Each gripper needs a place for its type marking on both broad faces, readable whichever face is bolted down.

- The surface is hard-anodised aluminium, in a channel 15.2 mm wide at its floor and 0.4 mm deep, running the length of the body.
- The host's mounting plate may lie flat across the channel, so nothing may stand above it.
- The marking has to survive grease, wiping and -10 to 60 °C, and must not lift at its corners.
- It is applied by hand as the last step of assembly.
- 12,000 a year.

Film is the obvious form for a marking with only 0.4 mm of depth to lie in. Self-adhesive polyester, 0.1 mm thick, leaves 0.3 mm below the mounting plane and resists grease and wiping.

The label is 35 x 9.5 mm. In a channel floor of 15.2 mm that leaves almost 3 mm a side, enough to place it by hand without riding up the sloping edges.

Its corners are rounded to 0.5 mm, since a sharp corner is where a label starts to peel. A steel-rule die cuts the outline from strip in one stroke.

The model, in CadQuery:

```python
"""Label."""

import cadquery as cq

LABEL_LENGTH, LABEL_WIDTH, LABEL_THICK, LABEL_R = 35, 9.5, 0.1, 0.5

result = (
    cq.Workplane("XY")
    .rect(LABEL_LENGTH, LABEL_WIDTH)
    .extrude(LABEL_THICK)
    .edges("|Z")
    .fillet(LABEL_R)
)
```
